One block at each corner of a busbar trunking housing shuts the trough beside the web, guards the bars and passes earth to the next section. Millimetres from the housing's centre, x along, y across, z up:

- **Channel:** web from y 13 to 17, ending at x 245. Rails reach y 24.75 beyond z ±39.5; flanges, 3.5 thick, reach y 31. Two M6 bolts at x 235.5, z ±29.5, washers to 14.
- **Bars:** film to y 12, then 1.5 of sponge; straight to x 258.
- **Covers:** inside faces at z ±51 and y 62. M5 screws enter at x 220, y 39, through slots 6 wide in x; no nut is reachable.
- **Earth plate:** flat, 9 kA for 1 s, inner face at y 62, M8 at x 210, z 0. Its 3 mm gasket is squeezed to 2.

IP54: slots outside the closure, M6 bolts inside. 16,000 a year.

Nearly every feature here can be drawn in plan, so I extrude the profile in 6061-T6 and saw it 102 mm long. Milling then steps the ends and clears the back. It is symmetrical about mid-height, so one shape serves all four corners. Tin keeps the earth contacts free of aluminium oxide.

A 4.5 mm tail lies on the web under the M6 bolts. The nose reaches round the web's end but stops at y 14, so the block bears on the web alone and stays 0.5 mm off the sponge.

The wall is 3 mm thick, from x 225 to 228. That fits between the slot's edge at 223 and the washer's at 228.5. A 2 mm seam round it takes sealant.

The earth boss, 20 x 25 mm, has its face at y 62 and 14 mm of M8 thread. The gasket's land lies 2 mm lower, so the plate still seats on metal. Lugs tapped M5 stand under the slots.

The model, in OpenSCAD:

```openscad
// End block.
// The origin lies on the line of the M6 bolts, at the web's inner face and mid-height: x 235.5, y 13, z 0 from the housing's centre.

$fn = 96;
eps = 0.01;

BAR_T = 5;
BAR_H = 45;
WRAP_T = 0.5;  // four layers of PTFE film, which outlasts 30 kA for 1 s from full load
STACK_PITCH = BAR_T + 2 * WRAP_T;
STACK_W = 4 * STACK_PITCH;
STACK_H = BAR_H + 2 * WRAP_T;
LINER_GAP = 1;
HOUSING_L = 490;
HOUSING_W = 128;
HOUSING_H = 106;
COVER_T = 2;
COVER_BOLT_Y = 17.5;
SLOT_FROM_END = 25;
SLOT_Y = 39;
SLOT_X = HOUSING_L / 2 - SLOT_FROM_END;
M6_HOLE = 6.6;
CHANNEL_H = HOUSING_H - 2 * COVER_T;
WEB_Y = STACK_W / 2 + LINER_GAP;
WEB_T = 4;  // bears the bars' thrust in a short circuit
FLANGE_T = 3.5;
FLANGE_W = 18;
RAIL_W = 14.5;
RAIL_H = 11.5;
PROFILE_R = 0.5;
WEB_H = CHANNEL_H - 2 * RAIL_H;
PAD_H = 13;
TIE_Z = (STACK_H + PAD_H) / 2;
CROSS_BOLT_PITCH = 78.5;  // holds the webs against the 63 kA peak of a short circuit
CLAMP_X = 3 * CROSS_BOLT_PITCH;
BLOCK_END_X = 254;
BLOCK_T = 8.5;
BLOCK_R = 1.5;
WALL_T = 3;
WALL_SEAM = 2;
BLOCK_L = 29;
BLOCK_NOSE_L = 8.5;
NOSE_RELIEF = 1;  // behind the web's inner face, so that a block bears on its web alone
WALL_X = BLOCK_END_X - BLOCK_L;  // the covers' slots lie outside the joint's room, the clamp bolts inside it
TROUGH_W = HOUSING_W / 2 - COVER_T - WEB_Y;
WALL_W = TROUGH_W - WALL_SEAM;
WALL_H = CHANNEL_H - 2 * WALL_SEAM;
LUG_L = 11;  // one under each cover slot, tapped M5: the joint covers go on from outside, without nuts
LUG_W = 10;
LUG_H = 11;
LUG_Y = SLOT_Y - WEB_Y;
LAND_W = 7;  // the wall's rim, on which the side plate's gasket closes
LAND_T = 3;
LAND_R = 6.5;
GASKET_GAP = 2;  // the boss stands so far proud of the land: with the plate down on metal, sponge of 3 is squeezed by a third
BOSS_L = 20;
BOSS_H = 25;
BOSS_T = 14;
LAND_X = WALL_X + WALL_T - LAND_W;
BOSS_X = LAND_X - 2 * PROFILE_R;
BOSS_Y = WALL_W + GASKET_GAP;
EARTH_X = BOSS_X - BOSS_L / 2;
M5 = 5;
M8 = 8;

end = BLOCK_END_X - CLAMP_X;
wall = WALL_X - CLAMP_X;
land_back = WALL_W - LAND_T;
boss_back = BOSS_Y - BOSS_T;

// A rectangle that ends at the origin in x and y
module back_square(size) {
    translate(-size) square(size);
}

module block_corners() {
    translate([end, BLOCK_T]) {
        back_square([BLOCK_L, BLOCK_T - WEB_T]);
        back_square([BLOCK_NOSE_L, BLOCK_T - NOSE_RELIEF]);
    }
    // Wall, land, boss and lugs lie under the cover
    translate([wall + WALL_T, WALL_W]) {
        back_square([WALL_T, WALL_W - WEB_T]);
        back_square([WALL_X + WALL_T - BOSS_X, BOSS_T - GASKET_GAP]);
    }
    translate([BOSS_X - CLAMP_X, BOSS_Y]) back_square([BOSS_L, BOSS_T]);
    translate([wall - LUG_L, LUG_Y - LUG_W / 2]) square([LUG_L, LUG_W]);
}

// The tail lies on a channel's web; the nose reaches round the web's end; the wall stands out to the gasket land and the earth boss.
module block_section() {
    difference() {
        offset(r = PROFILE_R) offset(r = -2 * PROFILE_R) offset(delta = PROFILE_R)
            block_corners();
        // Larger radius on the two corners of the nose's end
        translate([end - BLOCK_R, (BLOCK_T + NOSE_RELIEF) / 2])
            for (side = [0, 1]) mirror([0, side])
                translate([0, (BLOCK_T - NOSE_RELIEF) / 2 - BLOCK_R])
                    difference() {
                        square(BLOCK_R + eps);
                        circle(BLOCK_R);
                    }
    }
}

// The upper half of the room beside a web, less a seam along the channel's rail and flange.
module trough_section(seam, width, top) {
    // The corners of rail and flange, from the web's inner face and the bars' middle, so far clear of each
    rail_y = COVER_BOLT_Y + RAIL_W / 2 - WEB_Y + seam;
    rail_z = WEB_H / 2 - seam;
    flange_y = FLANGE_W + seam;
    flange_z = CHANNEL_H / 2 - FLANGE_T - seam;
    polygon([[0, 0], [width, 0], [width, top], [flange_y, top],
             [flange_y, flange_z], [rail_y, flange_z], [rail_y, rail_z], [0, rail_z]]);
}

// The room behind the land, above the boss
module hollow_section() {
    w = land_back - boss_back + WALL_SEAM;
    h = HOUSING_H / 2;
    translate([land_back - w, BOSS_H / 2]) hull() {
        square([w - LAND_R, h]);
        translate([0, LAND_R]) square([w, h - LAND_R]);
        translate([w - LAND_R, LAND_R]) circle(LAND_R);
    }
}

difference() {
    intersection() {
        linear_extrude(CHANNEL_H, center = true) block_section();
        rotate([90, 0, 90]) linear_extrude(2 * (BLOCK_L + BOSS_L), center = true)
            for (side = [0, 1]) mirror([0, side])
                trough_section(WALL_SEAM, BOSS_Y, CHANNEL_H / 2);
    }

    // Seam under each cover, which only the lugs reach
    for (side = [0, 1]) mirror([0, 0, side])
        translate([0, 0, WALL_H / 2]) linear_extrude(WALL_SEAM + eps)
            difference() {
                square(HOUSING_W, center = true);
                translate([wall - BOSS_L, LUG_Y - (LUG_W + WALL_SEAM) / 2])
                    square([BOSS_L, LUG_W + WALL_SEAM]);
            }

    // The boss is cut back to its height, and the land is hollowed out behind
    for (side = [0, 1]) mirror([0, 0, side])
        translate([LAND_X - CLAMP_X - BLOCK_L, boss_back - eps, BOSS_H / 2])
            cube([BLOCK_L, BOSS_T + 2 * eps, HOUSING_H / 2]);
    translate([wall - BOSS_L, 0, 0]) rotate([90, 0, 90]) linear_extrude(BOSS_L) {
        for (side = [0, 1]) mirror([0, side]) hollow_section();
        // Gap between the two lugs
        translate([LUG_Y, 0])
            square([LUG_W + WALL_SEAM, CHANNEL_H - 2 * LUG_H], center = true);
    }

    for (z = [-TIE_Z, TIE_Z])
        translate([0, 0, z]) rotate([90, 0, 0])
            cylinder(d = M6_HOLE, h = HOUSING_W, center = true);
    translate([EARTH_X - CLAMP_X, 0, 0]) rotate([90, 0, 0])
        cylinder(d = M8, h = HOUSING_W, center = true);
    translate([SLOT_X - CLAMP_X, LUG_Y, 0])
        cylinder(d = M5, h = HOUSING_H, center = true);
}
```
